The wearer of a load-carrying frame stands with each boot on a bent aluminium foot plate. This piece lies under the plate and meets the ground.

What it has to suit:
- The plate's flat underside is 114 mm wide. From the ankle's axis it runs 150 mm forward and 70 mm back, with corner radii of 12 mm at the toe and 8 mm at the heel.
- Beyond that width, the plate's sides curve upward.
- Three windows of 62 × 38 mm go through the plate along its middle.
- Wearer, frame and load come to about 1,300 N on one foot, at times on the heel alone.
- Every millimetre lifts the wearer off the ground; 6 mm is the most allowed.
- Rock, mud, ash, water and smooth floors.
- 300 a year, and it should be easy to replace.

It has to grip, quieten the metal plate and wear in its place. Rubber with a tread does all three, and at 300 a year a flat piece cut from sheet needs no mould.

The outline follows the plate's flat underside exactly, 114 × 220 mm with the same corners. It stops where the sides begin to curve, because a glued edge would peel off there.

The piece has no windows of its own. It closes those in the plate, so that mud and stones don't come up under the boot.

The sheet is 6 mm thick: 3 mm of tread to wear, and 3 mm of solid rubber that holds it together. That takes up all the height allowed, so 6 mm is the upper limit when the sheet is ordered. Over the area that the plate backs, 1,300 N is only 1,300 / 18,000 = 0.07 MPa. On a quarter of it, at the heel, it is 0.3 MPa, which is little for rubber.

A plain underside would miss the need for grip: smooth rubber slides on mud and on wet floors, because nothing bites and the water can't get out. So the sheet is profiled soling rubber, with blocks 14 mm square and grooves 6 mm wide between them. The blocks have edges across the foot and along it, and the grooves run out at the sides, where the water can leave. It is still cut flat without a mould, and a stock pattern close to this one will do. About half of the tread's area touches the ground, so the heel's 0.3 MPa becomes 0.6 MPa, which rubber still bears. Its grip in wet mud has to be tested.

The part in build123d (millimetres):

```python
"""Sole."""

import math
from build123d import *

FOOT_W = 128
FOOT_T = 3
FOOT_R = 4
SOLE_T = 6
TREAD_H = 3  # part of the sole's thickness
TREAD_PITCH = 20
GROOVE_W = 6
HEEL_Y = 70
TOE_Y = -150
Z = Vector(0, 0, 1)


def outline(*corners):
    """A polygon; a corner's third number is its radius."""
    area = sum(a[0] * b[1] - a[1] * b[0] for a, b in zip(corners, corners[1:] + corners[:1]))
    face = Face(Wire.make_polygon([c[:2] for c in (corners if area > 0 else corners[::-1])]))
    for x, y, *radius in corners:
        if radius and radius[0]:
            face = face.fillet_2d(radius[0], [min(face.vertices(), key=lambda v: math.hypot(v.X - x, v.Y - y))])
    return face


def both(*half):
    """Corners of the +x half, and their mirror images."""
    return [*half, *[(-c[0], *c[1:]) for c in half[::-1]]]


def foot_outline():
    with BuildSketch() as foot:
        w = FOOT_W / 2 - FOOT_T - FOOT_R
        add(outline(*both((w, TOE_Y, 12), (w, HEEL_Y, 8))))
    return foot.sketch


with BuildPart() as sole:
    extrude(foot_outline(), amount=SOLE_T, dir=Z)
    # The tread's grooves, along and across; z = 0 is the ground
    with Locations(*[(x, 0, 0) for x in range(-2 * TREAD_PITCH, 2 * TREAD_PITCH + 1, TREAD_PITCH)]):
        Box(GROOVE_W, 3 * FOOT_W, 2 * TREAD_H, mode=Mode.SUBTRACT)
    with Locations(*[(0, y, 0) for y in range(TOE_Y + TREAD_PITCH // 2, HEEL_Y, TREAD_PITCH)]):
        Box(FOOT_W, GROOVE_W, 2 * TREAD_H, mode=Mode.SUBTRACT)

result = sole.part
```
